Base of a spring module under the specimen of a chewing test machine. It holds springs and guide shafts, and stops the moving half above it.

Heights are from its underside:
- Stand below: a 55 mm neck with a 24 mm spigot, 3 mm high. Three M5 screws on a 40 mm circle (first at 30 degrees) reach 10 mm up.
- Six guide shafts on a 90 mm circle, first at 48 degrees. Each has an 8 mm spigot, 6 mm long, under a 12 mm collar 5 mm high, and is drawn down by an M5 screw with a 15 mm washer from below. They must stand rigid.
- Round each collar stands a spring, 16.5 mm outside, its foot at 6 mm, pressing with up to 96 N.
- The moving half has a 20 mm boss, its face at 28.4 mm unloaded. It must stop after sinking 11.4 mm and then pass up to 1,000 N.
- A 10 mm plug passes the centre.

Five a year.

The stop height follows from the travel: 28.4 - 11.4 = 17 mm. A plate of 11 mm with a 6 mm boss reaches it. The boss is 20 mm across with a 12 mm bore for the plug. Less its chamfers it has 151 mm² of face, so even the whole 1,000 N makes under 7 MPa, and 6061-T6 will do.

Each spring stands in a pocket 17 mm wide and 5 mm deep. The pocket centres it and leaves 6 mm of plate for the shaft's spigot. That hole is reamed 0.02 mm under size, and the collar is to be pulled onto the pocket's floor, which keeps the shaft upright. For this the washer must bear on the plate alone. A spigot of 6 mm is as long as the plate is thick, so the washer may land on the spigot's end and clamp nothing. The shafts' designer is therefore asked to shorten the spigots to 5.5 mm. They then end 0.5 mm inside the plate. ISO 2768-m can take 0.4 mm of that (0.2 on the 11 mm, 0.1 each on pocket and spigot), which still leaves 0.1 mm.

The outside, 122 mm, leaves 7.5 mm beyond the pockets. The disc is turned from a sawn blank with its 24 mm recess, 4 mm deep. The shaft holes are reamed on the mill in one set-up, because the moving half slides on all six shafts at once. The M5 threads go right through.

CAD program (build123d, mm):

```python
"""Lower disc."""

import math
from build123d import *

LEAD_IN = 0.5  # chamfer at seats, spigots and shaft ends
TIGHT = 0.02  # bores that pins and sleeves are pressed into lie this far under size
PILOT_L = 3
LEAD_WAY = 12
DISC_D = 122
NECK_PCD = 40
NECK_PILOT, LOWER_T, LOWER_BOSS, BOSS_D = 24, 11, 6, 20
SPRING_PCD = 90
SPRING_ANGLE = 48
SPRING_SEAT = 17
SPRING_POCKET = 5  # leaves 6 of plate, 0.5 more than the spigots asked of the shafts' designer
GUIDE_PIN = 8


def sin(degrees):
    return math.sin(math.radians(degrees))


def cos(degrees):
    return math.cos(math.radians(degrees))


def polar(radius, angles):
    return [(radius * cos(a), radius * sin(a)) for a in angles]


def circle_of(diameter, count, start=0):
    return polar(diameter / 2, [start + 360 * k / count for k in range(count)])


C = LEAD_IN
LOWER_DISC = [(LEAD_WAY, PILOT_L + 1), (NECK_PILOT, PILOT_L + 1), (NECK_PILOT, 0, C), (DISC_D, 0, C), (DISC_D, LOWER_T, C), (BOSS_D, LOWER_T),
              (BOSS_D, LOWER_T + LOWER_BOSS, C), (LEAD_WAY, LOWER_T + LOWER_BOSS, C)]


def corners(profile):
    """A half section as (radius, z), with its chamfers cut."""
    plain, out = [Vector(p[0] / 2, p[1]) for p in profile], []
    for k, (p, here) in enumerate(zip(profile, plain)):
        sides = (plain[k - 1], plain[(k + 1) % len(plain)])
        out += [here + (q - here).normalized() * p[2] for q in sides] if len(p) > 2 else [here]
    return [(p.X, p.Y) for p in out]


def half_section(profile):
    with BuildSketch(Plane.XZ) as section:
        with BuildLine():
            Polyline(corners(profile), close=True)
        make_face()
    return section.sketch


def from_above(points, z):
    return Locations(*[(x, y, z) for x, y in points])


SPRING_SPOTS = circle_of(SPRING_PCD, 6, SPRING_ANGLE)
NECK_SCREWS = circle_of(NECK_PCD, 3, 30)

with BuildPart() as disc:
    revolve(half_section(LOWER_DISC), Axis.Z)
    with from_above(SPRING_SPOTS, LOWER_T):
        CounterBoreHole((GUIDE_PIN - TIGHT) / 2, SPRING_SEAT / 2, SPRING_POCKET)
    with Locations(*NECK_SCREWS):
        Hole(5 / 2)  # M5

result = disc.part
```
